- Job: pass a steering servo's torque to a toothed belt, while two bearings keep the belt's pull off the servo.
- Datum: face of the servo's horn, z away from the servo.
- Horn: 20.5 mm across, 8 mm pilot 2 high, four M2 threads on a 16 mm circle.
- Lower bearing: 20 x 27 x 4 mm, from z = 0.1.
- Upper bearing: 6 x 13 x 5 mm, from z = 20.6. It arrives already fixed in its housing, after the pulley is on the servo, and nothing may be pressed against the servo.
- Belt: round-tooth, 5 mm pitch, 9 mm wide, middle at z = 14.9. It drives a 20-tooth pulley at 4/5 of the servo's speed.
- Loads at stall: 4.1 N m, belt pull 400 N.
- Eight a year, under a dust cover.

Four fifths of the speed at a 20-tooth pulley means 16 teeth here. The blank is turned from 6061, then teeth and screw holes are milled.

From the horn up come a 20 mm seat for the lower bearing, a 22 mm neck as its shoulder, the teeth, and a stub for the upper bearing. That stub is 5.95 mm, so the 6 mm bearing slides on and is bonded; a press fit would push on the servo. The upper bearing takes 400 x 12.8 / 21 = 244 N, which bends the stub with only about 32 MPa.

Four long M2 screws pass right through, each carrying 4.1 / (4 x 0.008) = 128 N at stall. Their 4 mm counterbores reach a radius of 10.0, and the tooth grooves are cut to the same radius. Each screw therefore stands under a tooth. There 2.2 mm of metal remains outward, but only 0.47 mm toward the groove on each side. That thin wall is 2.3 mm high; below it, along 6.7 of the belt's 9 mm, the screw holes leave 1.4 mm.

CAD program (CadQuery, mm):

```python
"""Servo pulley."""

import math
import cadquery as cq

CLEAR = {2: 2.2, 2.5: 2.9, 3: 3.4, 4: 4.5, 5: 5.5}
LEAD = 0.5  # lead-in of bores and shaft ends
BEARINGS = {"6002": (15, 32, 9), "6903": (17, 30, 7), "6900": (10, 22, 6), "6801": (12, 21, 5), "6704": (20, 27, 4), "686": (6, 13, 5), "7904": (20, 37, 9)}  # all sealed on both sides
ROCKER_Z = 209
BLOCK_H = 17
BOSS_H = 20
BLOCK_LIP = 2
PLATE_Z = ROCKER_Z + BLOCK_H
BELT_PITCH = 5
BELT_W = 9
BELT_LAND = 0.572
SERVO_TEETH = 16
GROOVE_R, GROOVE_DEEP, GROOVE_TIP_R = 1.7, 2.15, 0.5
HORN_TOP = 3.7
HORN_PCD = 16
HORN_PILOT = 8
PULLEY_HUB_H = BLOCK_LIP + 1
PULLEY_FLANGE_T = 1
TEETH_H = BELT_W + 0.6
PULLEY_Z, PULLEY_H = ROCKER_Z + BOSS_H - BLOCK_LIP, PULLEY_HUB_H + PULLEY_FLANGE_T + TEETH_H
HOUSING_T = 8.5
SERVO_Z = PLATE_Z - HOUSING_T
SERVO_PULLEY_H = PULLEY_Z + PULLEY_H - SERVO_Z - HORN_TOP  # to the top of the teeth
SERVO_HUB_H, SERVO_NECK_D, SERVO_TEETH_H, SERVO_COLLAR_D, SERVO_COLLAR_H, SERVO_HOLLOW = 4.1, 22, 11.5, 8, 1, 14
HORN_BORE = 4
HORN_SINK = 2.3
GLUE_GAP = 0.05  # on the diameter of each bonded seat


def turned(points):
    """A turned piece from its half section, radius and height."""
    return cq.Workplane("XZ").polyline(points).close().revolve(360, (0, 0), (0, 1))


LOWER_D = BEARINGS["6704"][0]
UPPER_D, _, UPPER_SEAT_W = BEARINGS["686"]
SERVO_STUB_D = UPPER_D - GLUE_GAP


def pitch_radius(teeth):
    return teeth * BELT_PITCH / (2 * math.pi)


def pulley_outline(teeth):
    """HTD 5M teeth, with a groove on the x axis."""
    tip = pitch_radius(teeth) - BELT_LAND
    return (
        cq.Sketch()
        .circle(tip)
        .parray(tip - GROOVE_DEEP + GROOVE_R, 0, 360, teeth)
        .circle(GROOVE_R, mode="s")
        .reset()
        .vertices()
        .fillet(GROOVE_TIP_R)
        .reset()
    )


SERVO_TEETH_AT, SERVO_STUB_AT = SERVO_PULLEY_H - SERVO_TEETH_H, SERVO_PULLEY_H + SERVO_COLLAR_H
SERVO_STUB_TOP = SERVO_STUB_AT + UPPER_SEAT_W
SERVO_PULLEY_FOOT = [
    (LOWER_D / 2 - 0.3, 0),
    (LOWER_D / 2, 0.3),
    (LOWER_D / 2, SERVO_HUB_H),
    (SERVO_NECK_D / 2, SERVO_HUB_H),
    (SERVO_NECK_D / 2, SERVO_TEETH_AT),
]
SERVO_PULLEY_HEAD = [
    (SERVO_COLLAR_D / 2, SERVO_STUB_AT),
    (SERVO_STUB_D / 2, SERVO_STUB_AT),
    (SERVO_STUB_D / 2, SERVO_STUB_TOP - LEAD),
    (SERVO_STUB_D / 2 - LEAD, SERVO_STUB_TOP),
]

pulley = turned([(0, 0), *SERVO_PULLEY_FOOT, (SERVO_COLLAR_D / 2, SERVO_TEETH_AT), *SERVO_PULLEY_HEAD, (0, SERVO_STUB_TOP)])
teeth = (
    cq.Workplane("XY", origin=(0, 0, SERVO_TEETH_AT))
    .placeSketch(pulley_outline(SERVO_TEETH))
    .extrude(SERVO_TEETH_H)
)
pulley = pulley.union(teeth)

# The blind hole up from the foot: a lead-in, the horn's pilot, then the pilot drill's size to its depth and point
drill_r = (HORN_PILOT - 0.2) / 2
hollow = turned([
    (0, 0),
    (HORN_PILOT / 2 + 0.3, 0),
    (HORN_PILOT / 2, 0.3),
    (HORN_PILOT / 2, SERVO_HOLLOW),
    (drill_r, SERVO_HOLLOW),
    (drill_r, SERVO_HOLLOW + 1),
    (0, SERVO_HOLLOW + 1 + drill_r / math.tan(math.radians(59))),
])
pulley = pulley.cut(hollow)

# Horn screws
pulley = (
    pulley.copyWorkplane(cq.Workplane("XY", origin=(0, 0, SERVO_PULLEY_H)))
    .polarArray(HORN_PCD / 2, 180 / SERVO_TEETH, 360, 4)  # each under a tooth
    .cboreHole(CLEAR[2], HORN_BORE, HORN_SINK, SERVO_PULLEY_H)
)

result = pulley
```
